A control box has a lift-off sheet cover. Its top needs a hold near the middle of its depth, carried from the upright mounting plate inside.

Taking the plate's front face as datum:

- The cover's screw, M4, comes down from above at 77 mm in front of the plate.
- The inside of the cover's top lies 65 mm above two M5 fixing points in the plate, which are 20 mm apart.
- The cover's underside must rest on the part.
- The screw is undone whenever the box is opened, and nobody can hold a nut inside.
- Load: 100 N up or down at the screw.

The inside of the box is dry. 240 a year.

An angle joins the upright plate to the level cover. It is laser-cut from 4 mm DC01, bent once and zinc-plated.

The upright leg is 77 mm high and carries two 5.5 mm holes. The level leg reaches 92 mm, 15 mm past the cover's screw. Both are 40 mm wide, so the two fixings 20 mm apart keep 10 mm to the edges.

The thread decides the thickness. The M4 is tapped straight into the sheet, since no nut can be held, and 4 mm gives it one diameter. The same thickness carries the load: 100 N x 77 mm on 107 mm³ is 72 MPa at the bend. The inside radius of 4 mm equals the thickness, which the sheet takes without cracking.

CAD program (build123d, mm):

```python
"""Cover bracket. The plate's front face, the brief's datum, lies at x = -563, and the box's front is toward -x.
The inside of the cover's top lies at z = 2143, and the bracket's middle at y = 0."""

import math
from build123d import *

DOWN = (Align.CENTER, Align.CENTER, Align.MAX)
NEAR, FAR = SIDES = (-1, 1)
X = Vector(1, 0, 0)
Z = Vector(0, 0, 1)
CLEAR = {3: 3.4, 4: 4.5, 5: 5.5, 6: 6.6, 8: 9, 10: 11, 12: 13.5, 16: 17.5}


def facing(point, way, x=None):
    """A place whose z points along way: the seat of a screw head or of a fitting."""
    return Location(Plane(origin=point, z_dir=way, x_dir=x))


def polar(r, degrees, centre=(0, 0)):
    return (centre[0] + r * math.cos(math.radians(degrees)), centre[1] + r * math.sin(math.radians(degrees)))


POST_X = -527
POST_DEEP = 60
POST_FRONT = POST_X - POST_DEEP / 2
BOX_T = 2
BOX_TOP = 2145
TOP_SCREWS = [Pos(-640, side * 268, BOX_TOP) for side in SIDES]
RACK_T = 6
RACK_X = POST_FRONT - RACK_T
BRACKET_SCREWS = [facing((RACK_X - 4, seat.position.Y + k * 10, 2078), -X) for seat in TOP_SCREWS for k in SIDES]


def at_y(y):
    """Sketches in x and z; it extrudes toward -y."""
    return Plane.XZ.offset(-y)


def holes(seats, d, depth, start=0):
    """Plain holes from start to depth below each seat."""
    with Locations(*[seat * Pos(0, 0, -start) for seat in seats]):
        Cylinder(d / 2, depth - start, align=DOWN, mode=Mode.SUBTRACT)


def edge_from(start, middle, end, straight):
    return Edge.make_line(start, end) if straight else Edge.make_three_point_arc(start, middle, end)


def track(start, heading, moves):
    """Edges from a point and heading: a length runs straight, (radius, degrees) turns left, or right if negative."""
    edges, here = [], Vector(*start)
    for move in moves:
        if isinstance(move, tuple):
            side = math.copysign(90, move[1])
            centre = polar(move[0], heading + side, (here.X, here.Y))
            middle, end = (Vector(*polar(move[0], heading - side + move[1] * f, centre)) for f in (0.5, 1))
            heading += move[1]
        else:
            middle, end = None, here + Vector(*polar(move, heading))
        edges.append(edge_from(here, middle, end, middle is None))
        here = end
    return edges


def beside(edges, left):
    """The same track, moved to its left."""
    return [edge_from(*(e.position_at(f) + Z.cross(e.tangent_at(f)) * left for f in (0, 0.5, 1)), e.geom_type == GeomType.LINE) for e in edges]


def between(a, b, plane=Plane.XY):
    """The sketch between two tracks."""
    ends = [Edge.make_line(a[k].position_at(-k), b[k].position_at(-k)) for k in (0, -1)]
    face = Face(Wire([*a, *b, *ends]))
    return plane * (face if face.normal_at().Z > 0 else -face)


def strip(edges, t, plane=Plane.XY):
    """The section of a bent sheet whose one face follows the track; the metal lies to its left."""
    return between(edges, beside(edges, t), plane)


foot, top, reach = BRACKET_SCREWS[0].position.Z - 12, BOX_TOP - BOX_T, RACK_X - TOP_SCREWS[0].position.X + 15
with BuildPart() as bracket:
    extrude(strip(track((RACK_X, foot), 90, [top - foot - 8, (8, 90), reach - 8]), 4, at_y(20)), 40)
    holes([Pos(TOP_SCREWS[0].position.X, 0, top)], 4, 4)
    holes([facing((RACK_X, k * 10, BRACKET_SCREWS[0].position.Z), X) for k in SIDES], CLEAR[5], 4)

result = bracket.part
```
